Four winding ends of 0.19 mm wire have to reach pins 1, 3, 4 and 6 of a six-way socket in the rear of a stepper motor, at 0.42 A each, through a part made 200,000 times a year. With the motor's axis as datum and the socket's side as x, the six pins are 0.5 mm square, 2 mm apart, in a row at x = 20.7 mm; two 1.8 mm pegs stand at x = 16.8, y = ±7.0 mm; the wires come down from the coils between the pegs, inside x = 17 mm. The space starts 13.4 mm from the axis at a bearing boss, lies in an octagon 37.9 mm across, and continues outwards through a window 16.2 mm wide. From the socket's underside down to an insulating film it is 1.8 mm high, in the octagon and in a tray 13 mm wide that runs on to x = 22.6 mm, but it is only 1.05 mm high over the rails and the rib that back the board in the window. The pins reach 1.3 mm into it.

Pins and wires have to be joined in little height, so a printed circuit board suits: FR4, 0.8 mm thick, which leaves 0.25 mm over the rails and the rib for tolerances. The pins stand out 0.5 mm on its far side, where the octagon and the tray leave 1 mm, or 0.75 mm with the board pushed down on the rails.

The outline is a T. Its inner end is 20.4 mm wide, to leave material round the peg holes, and it narrows at 45° along the octagon to 16 mm for the window. It runs from x = 15 to 25.7 mm, so it supports the socket well beyond the pins.

The pin holes are 0.8 mm, since a 0.5 mm square pin measures 0.71 mm across its corners. The peg holes are 1.9 mm.

Four notches in the inner edge, 1 mm wide and 2.8 mm apart, let the wires through to the far side for soldering. They keep the ends apart without terminal pins. A bare board would hold the wires and the pins but join none of them, so the far side has copper, 0.035 mm thick: a land, 1.4 mm across, round each of the six pin holes, to solder the pins to, and four tracks, 0.5 mm wide, from a pad behind each notch to pins 1, 3, 4 and 6 in turn. The lands are 0.6 mm apart. All the copper stays at least 0.8 mm inside the tray's edges, so a board that is pushed down meets the rails and the rib with bare FR4 only.

The part in build123d (millimetres):

```python
"""Board. The socket's side is -x here, with pin 1 towards +y; z = 0 is the far side, where the wires are soldered, and the socket sits on the other."""

from math import cos, radians, sin
from build123d import *

POLES = 8
POST_AT = 18.2
SOCKET_W = 16
PINS = 6
PIN_PITCH = 2
PIN_X = -20.7
BOARD_T, BOARD_END = 0.8, 25.7
BOARD_INNER, BOARD_AF, BOARD_WING, BOARD_R = 15, 37.2, 10.2, 0.5
PEG_HOLE_D, PIN_HOLE_D = 1.9, 0.8
LEAD_PITCH = 2.8
NOTCH_W = 1
NOTCH_DEPTH = 1.5
LEAD_PAD_X = -18.2
LAND_D, TRACK_W, COPPER_T = 1.4, 0.5, 0.035  # the wires' pads are as wide as the pins' lands
POLE_PITCH = 360 / POLES
HALF_POLE = POLE_PITCH / 2
PIN_Y = [((PINS - 1) / 2 - k) * PIN_PITCH for k in range(PINS)]
LEAD_PINS = (1, 3, 4, 6)  # A, B, A return, B return
LEAD_Y = [(1.5 - k) * LEAD_PITCH for k in range(len(LEAD_PINS))]


def polar(radius, angle):
    return radius * cos(radians(angle)), radius * sin(radians(angle))


BOARD_PEG_XY = [polar(POST_AT, 180 + side * HALF_POLE) for side in (1, -1)]

corner = BOARD_AF / 2 / cos(radians(POLE_PITCH))
half = [(-BOARD_INNER, BOARD_WING), (BOARD_WING - corner, BOARD_WING), (SOCKET_W / 2 - corner, SOCKET_W / 2), (-BOARD_END, SOCKET_W / 2)]
with BuildPart() as board:
    with BuildSketch() as outline:
        Polygon(*half, *[(x, -y) for x, y in half[::-1]], align=None)
        fillet(outline.vertices(), BOARD_R)
        with Locations(*[(-BOARD_INNER, y) for y in LEAD_Y]):
            SlotOverall(2 * NOTCH_DEPTH, NOTCH_W, mode=Mode.SUBTRACT)
        with Locations(*BOARD_PEG_XY):
            Circle(PEG_HOLE_D / 2, mode=Mode.SUBTRACT)
        with Locations(*[(PIN_X, y) for y in PIN_Y]):
            Circle(PIN_HOLE_D / 2, mode=Mode.SUBTRACT)
    extrude(amount=BOARD_T)
    with BuildSketch():  # copper on the far side: lands, pads and the tracks that join wires and pins
        with Locations(*[(PIN_X, y) for y in PIN_Y], *[(LEAD_PAD_X, y) for y in LEAD_Y]):
            Circle(LAND_D / 2)
        for pin, y in zip(LEAD_PINS, LEAD_Y):
            pad, land = Vector(LEAD_PAD_X, y), Vector(PIN_X, PIN_Y[pin - 1])
            side = (land - pad).normalized().rotate(Axis.Z, 90) * (TRACK_W / 2)
            Polygon(pad - side, land - side, land + side, pad + side, align=None)
        with Locations(*[(PIN_X, y) for y in PIN_Y]):
            Circle(PIN_HOLE_D / 2, mode=Mode.SUBTRACT)
    extrude(amount=-COPPER_T)

result = board.part
```
